Top half of a rack keyboard; it guides 107 keys. x is from the centre, y from the front edge, heights from the joint with the lower half (396 x 237 mm).

- Key centres at x = 19(u − 9.75) mm. y 194: u 0.5, 2.5–5.5, 7–10, 11.5–14.5, 16–19. y 175: 16–19. y 156: 0.5–14.5, 16–19. y 137: 0.75, 2–13, 16–19. y 127.5: 14. y 118: 0.875, 2.25–12.25, 16–19. y 99: 1.125, 2.75–11.75, 13.625, 16–18. y 89.5: 19. y 80: 0.5–2.5, 6.5, 10.5–14.5, 16.5, 18. y 61: 0.5–2.5, 12.5–14.5.
- Plungers: 7 mm square, hooked, travel 3.5 mm.
- Long caps: 1.2 mm levelling wires, 21, 33 or 100 mm wide, pivot 5.8 mm off centre.
- Dome sheet: top at 1.1 mm, pushes up with 40 N.
- Touchpad: 66 x 51 mm at (−59, 40.5), seen from above.
- Lamps: x 131, 147, 163; y 220.
- Touchpad buttons: two, 28 x 11.5 mm, centred on x −76 and −42, from the front edge back.
- Space bar: two fins, 1 x 4 mm, 38 mm either side of its plunger, run through the floor.
- Cable: leaves through the rear wall at x 92, height 4.5 mm. The 6 mm square neck of its strain relief sits in a cradle on the lower half, 18 mm wide and 7.3 mm high.
- Lower half: its lip, 1 mm thick and 1.5 mm high, stands 1.4 mm in from the outer face. Its 2.9 mm screws are at y 11: x −186, −110, 60, 186; y 41: −150, 40, 150; y 175: −166.25, −71.25, 23.75, 80.75; y 226: −186, −70, 186. Its 2.2 mm screws are at y 108.5: x −128.25, −52.25, 23.75; y 127.5: 147.25.
- 3,000 a year.

With 107 guides to hold in line, one injection moulding in ABS is the sensible form. Outer walls and deck are 2 mm. The keys stand in wells sunk 5.5 mm below the deck, with 1.8 mm floors.

Each guide is a 7.3 mm square bore, 10 mm long, reaching from 7 mm above the floor's upper face to 3 mm below it. The length limits how far a cap can tilt. Two ledges in the bore stop the plunger at the bottom of its stroke and catch its hooks at the top.

The levelling wires lie in grooves under small hooks. Each hook stands on an 8.7 mm tongue cut free in the floor, so it gives way when the wire is pushed in.

The domes' 40 N would bow the wells upward, so besides the 14 bosses outside them there are four small bosses among the keys. Ribs between the rows hold the dome sheet flat. The touchpad sits behind a bevelled window, 56 x 40.5 mm at its inner edge.

The part in build123d (millimetres):

```python
"""Upper case. z is from the underside of the lower half; the joint is at z = 9."""

from math import atan2, degrees
from build123d import *

KB_W = 396
KB_D = 237
KB_H = 23
KB_R = 4
WALL, DRAFT, GROOVES = 2, 1, (73, 217)
SEAM, WELL_Z, WELL_T, RIB = 9, 17.5, 1.8, 1.2
SEAM_LIP, SEAM_PLAY = (1, 1.5), 0.4  # the lower case's lip stands inside the upper case
DECK, CATCH_Z = KB_H - WALL, WELL_Z - WELL_T
CABLE_X = 92
CABLE_Z = 13.5
NECK, CRADLE_W = 6, 18  # the strain relief's square neck, and its seat on the lower case
LAMPS, LAMP_D, LAMP_PANEL = [(131 + 16 * i, 220) for i in range(3)], 3, (75, 6.5, 0.2)
PITCH = 19
FIELD_W = 19.5
FIELD_Y = 70.5
WELLS = [(0, 6, 1, 1), (2, 6, 4, 1), (6.5, 6, 4, 1), (11, 6, 4, 1), (0, 0, 15, 5), (0, -1, 3, 1), (12, -1, 3, 1), (15.5, 0, 4, 7)]
RUNS = {  # cap: its (width, depth), (height, tilt), and runs of (first place, row, count)
    "Top row key": ((1, 1), (9.5, 4), [(0, 6, 1), (2, 6, 4), (6.5, 6, 4), (11, 6, 4), (0, 4, 15), (15.5, 6, 4), (15.5, 5, 4), (15.5, 4, 4)]),
    "Upper row key": ((1, 1), (9, 0), [(1.5, 3, 12), (15.5, 3, 4)]),
    "Home row key": ((1, 1), (8.5, -4), [(1.75, 2, 11), (15.5, 2, 4)]),
    "Lower row key": ((1, 1), (8.7, -8), [(2.25, 1, 10), (15.5, 1, 3), (0, 0, 3), (10, 0, 5), (17.5, 0, 1), (0, -1, 3), (12, -1, 3)]),
    "Tab key": ((1.5, 1), (9, 0), [(0, 3, 1)]),
    "Caps key": ((1.75, 1), (8.5, -4), [(0, 2, 1)]),
    "Left shift key": ((2.25, 1), (8.7, -8), [(0, 1, 1)]),
    "Right shift key": ((2.75, 1), (8.7, -8), [(12.25, 1, 1)]),
    "Space bar": ((7, 1), (9.3, -8), [(3, 0, 1)]),
    "Zero key": ((2, 1), (8.7, -8), [(15.5, 0, 1)]),
    "Enter key": ((1, 2), (8.7, 0), [(13.5, 2, 1)]),
    "Pad enter key": ((1, 2), (8.7, 0), [(18.5, 0, 1)]),
}
ENTER = [(-0.5, 1, -1, 1), (-1.25, 1, -1, 0)]  # its upright and its foot about the plunger: left, right, front, back
CAP_GAP = 0.5
STEM = 7
LEG = 2.9
LEG_W = 2.6
GUIDE_Z, GUIDE_WALL, KEY_PLAY = (14.5, 24.5), 1.1, 0.15  # guides, fins and wires are greased
FINS = [(s * 2 * PITCH, 0) for s in (-1, 1)]
FIN_SLOT = (3, 4.5)
WIRE_Y = -5.8
WIRE_GROOVE = 1.35
EYE = (4.2, 1.1)
LEG_SLOT, HOOK_W, TONGUE, TONGUE_SLOT = EYE[0] + 1, 2, 10, 0.8  # each hook for a wire stands on a sprung tongue
SPANS = {"Short wire": 21, "Middle wire": 33, "Long wire": 100}
CROSSWISE, UNDER_FOOT = Rot(0, 0, 90), Pos((ENTER[1][0] + ENTER[1][1]) * PITCH / 2, -PITCH / 2)
WIRES = {  # wire: its cap, and its place about the plunger; Enter is levelled both ways
    "Short wire-1": ("Tab key", Pos()), "Short wire-2": ("Caps key", Pos()), "Short wire-3": ("Zero key", Pos()),
    "Short wire-4": ("Pad enter key", CROSSWISE), "Short wire-5": ("Enter key", CROSSWISE),
    "Middle wire-1": ("Left shift key", Pos()), "Middle wire-2": ("Right shift key", Pos()), "Middle wire-3": ("Enter key", UNDER_FOOT),
    "Long wire-1": ("Space bar", Pos()),
}


def cell(u, row):
    return ((u - FIELD_W / 2) * PITCH, FIELD_Y + row * PITCH)


KEYS = [(name, u + i + w / 2, row + d / 2) for name, ((w, d), _, runs) in RUNS.items() for u, row, count in runs for i in range(count)]
WIRE_SPAN = {wire: SPANS[wire.split("-")[0]] for wire in WIRES}
WIRE_AT = {wire: Pos(*cell(u, row)) * place for wire, (cap, place) in WIRES.items() for name, u, row in KEYS if name == cap}
FILM_T = 0.1
FILM_GAP = 0.075
MAT_T = 0.8
ROW_Z = SEAM + FILM_T + FILM_GAP
MAT_Z = ROW_Z + FILM_T
FIELD_SCREWS = [cell(u, 5.5) for u in (1, 6, 11, 14)]
WELL_SCREWS = [cell(u, 2) for u in (3, 7, 11)] + [cell(17.5, 3)]  # among the keys, they hold the cases together against the domes
RIM_SCREWS = [(x, 11) for x in (-186, -110, 60, 186)] + [(x, 41) for x in (-150, 40, 150)] + [(x, 226) for x in (-186, -70, 186)]
BOSS, SMALL_BOSS = (6, 2.3), (4.6, 1.7)  # outside and pilot, for 2.9 and 2.2 screws
PAD_X, PAD_Y, WINDOW, BEVEL = -59, 40.5, (60, 44.5), (2, 1.5)
BUTTON = (28, 11.5)
BUTTON_X = [PAD_X - 17, PAD_X + 17]
CUT, UP = Mode.SUBTRACT, (Align.CENTER, Align.CENTER, Align.MIN)


def block(size, z0, z1, places=((0, 0),), r=0, draft=DRAFT, mode=Mode.ADD):
    """Drafted blocks, or round posts if size is a diameter: full size at z0, narrower toward z1."""
    with BuildPart() as one:
        with BuildSketch():
            if not isinstance(size, tuple):
                Circle(size / 2)
            elif r:
                RectangleRounded(*size, r)
            else:
                Rectangle(*size)
        extrude(amount=abs(z1 - z0), taper=draft)
    with Locations(*[Pos(x, y, z0) * Rot(180 * (z1 < z0), 0, 0) for x, y in places]):
        add(one.part, mode=mode)


def wells(margin, z):
    with BuildSketch(Plane.XY.offset(z)) as outline:
        for u, row, w, d in WELLS:
            with Locations(cell(u + w / 2, row + d / 2)):
                Rectangle(w * PITCH + 2 * margin, d * PITCH + 2 * margin)
        fillet(outline.vertices(), 1 + margin / 2)
    return outline.sketch


def case_block(inset, z0, z1, mode=Mode.ADD):
    block((KB_W - 2 * inset, KB_D - 2 * inset), z0, z1, [(0, KB_D / 2)], KB_R - inset, mode=mode)


def button_notches():
    block((BUTTON[0] + 1, 2 * BUTTON[1] + 1), KB_H, SEAM - 1, [(x, 0) for x in BUTTON_X], 1.8, mode=CUT)


def turn(name):
    """The mechanism of a key that is two rows deep lies crosswise."""
    return CROSSWISE if RUNS[name][0][1] > 1 else Pos()


def guides(names=RUNS):
    return [Pos(*cell(u, row)) * turn(name) for name, u, row in KEYS if name in names]


def hook_places():
    return [place * Pos(s * (WIRE_SPAN[wire] - LEG_SLOT - HOOK_W) / 2, WIRE_Y, WELL_Z) for wire, place in WIRE_AT.items() for s in (-1, 1)]


hole, groove = STEM + 2 * KEY_PLAY, WIRE_GROOVE
with BuildPart() as guide:  # stands above and below the well's floor
    for z0, z1 in zip((CATCH_Z, WELL_Z), GUIDE_Z):
        block((hole + 2 * GUIDE_WALL + 0.1,) * 2, z0, z1, draft=0.5)
with BuildPart() as shaft:  # two ledges in it stop the plunger both ways
    block((hole, hole), WELL_Z, GUIDE_Z[1], draft=-0.5)
    block((hole, hole), WELL_Z, GUIDE_Z[0], draft=0)
    block((LEG_W + 1, 1), CATCH_Z, WELL_Z, [(0, s * (LEG + KEY_PLAY + 0.5)) for s in (-1, 1)], draft=0, mode=CUT)
with BuildPart() as hook:  # holds a levelling wire in its groove
    with BuildSketch(Plane.YZ):
        y = groove / 2
        Polygon((y, 0), (y + RIB, 0), (y + RIB, y + 1.1), (0, y + 1.1), (-0.4, y + 0.7), (-0.4, y + 0.3), (-0.1, y), (y, y), align=None)
    extrude(amount=HOOK_W / 2, both=True)
with BuildPart() as ribs:  # keep the dome sheet flat between the rows
    for u, row, w, d in WELLS:
        block((w * PITCH, RIB), CATCH_Z, MAT_Z + MAT_T, [cell(u + w / 2, k) for k in range(row, row + d + (row >= 0))], draft=0.5)
    block((PITCH + 2, 4), MAT_Z, CATCH_Z, [cell(u, row) for _, u, row in KEYS if row % 1 == 0], mode=CUT)
with BuildPart() as case:
    case_block(0, SEAM, KB_H)
    fillet(case.edges().group_by(Axis.Z)[-1], WALL)
    case_block(WALL, SEAM, DECK, CUT)
    fillet(case.edges().filter_by_position(Axis.Z, DECK - 0.01, DECK + 0.01), 0.5)
    case_block(WALL / 2, SEAM, SEAM + SEAM_LIP[1] + 0.2, CUT)
    extrude(wells(CAP_GAP + WELL_T, DECK), amount=CATCH_Z - DECK, taper=DRAFT)
    extrude(wells(CAP_GAP, KB_H), amount=WELL_Z - KB_H, taper=DRAFT, mode=CUT)
    with Locations(*[(0, y, KB_H) for y in GROOVES]):
        Box(KB_W, 0.6, 0.8, mode=CUT)
    with Locations((KB_W / 2, GROOVES[1], KB_H)):
        Box(*LAMP_PANEL, align=(Align.MAX, Align.MIN, Align.MAX), mode=CUT)
    block(tuple(w - 2 * BEVEL[0] for w in WINDOW), KB_H, DECK, [(PAD_X, PAD_Y)], 0.5, draft=0, mode=CUT)
    block(WINDOW, KB_H, KB_H - BEVEL[1], [(PAD_X, PAD_Y)], BEVEL[0] + 0.5, draft=degrees(atan2(*BEVEL)), mode=CUT)
    button_notches()
    block(LAMP_D + 0.2, KB_H, DECK, LAMPS, draft=0, mode=CUT)
    block((CRADLE_W + 2 * SEAM_PLAY, 4 * WALL), SEAM, CABLE_Z + NECK / 2, [(CABLE_X, KB_D)], mode=CUT)  # closes over the cable's cradle
    block(BOSS[0], DECK, SEAM, FIELD_SCREWS + RIM_SCREWS, draft=0.5)
    block(BOSS[1] + 0.1, SEAM, DECK, FIELD_SCREWS + RIM_SCREWS, draft=0.5, mode=CUT)
    add(ribs.part)
    block(SMALL_BOSS[0], CATCH_Z, SEAM, WELL_SCREWS, draft=0.5)
    block(SMALL_BOSS[1] + 0.05, SEAM, CATCH_Z, WELL_SCREWS, draft=0.5, mode=CUT)
    with Locations(*guides()):
        add(guide.part)
        add(shaft.part, mode=CUT)
    with Locations(*[place * Pos(x, y, CATCH_Z) for place in guides(["Space bar"]) for x, y in FINS]):
        Box(*FIN_SLOT, WELL_T, align=UP, mode=CUT)
    with BuildPart(mode=CUT):  # the wires' grooves, and slots for their legs
        for wire, span in WIRE_SPAN.items():
            with Locations(WIRE_AT[wire]):
                with Locations((0, WIRE_Y, WELL_Z)):
                    Box(span, groove, groove)
                with Locations(*[(s * span / 2, 0, CATCH_Z) for s in (-1, 1)]):
                    Box(LEG_SLOT, groove - 2 * WIRE_Y, WELL_T, align=UP)
        with Locations(*[place * Pos(0, 0, -WELL_T) for place in hook_places()]):
            Box(HOOK_W, groove, WELL_T, align=UP)
            with Locations(*[(s * (HOOK_W + TONGUE_SLOT) / 2, (TONGUE - groove) / 2) for s in (-1, 1)]):
                Box(TONGUE_SLOT, TONGUE, WELL_T, align=UP)
    with Locations(*hook_places()):
        add(hook.part)

result = case.part
```
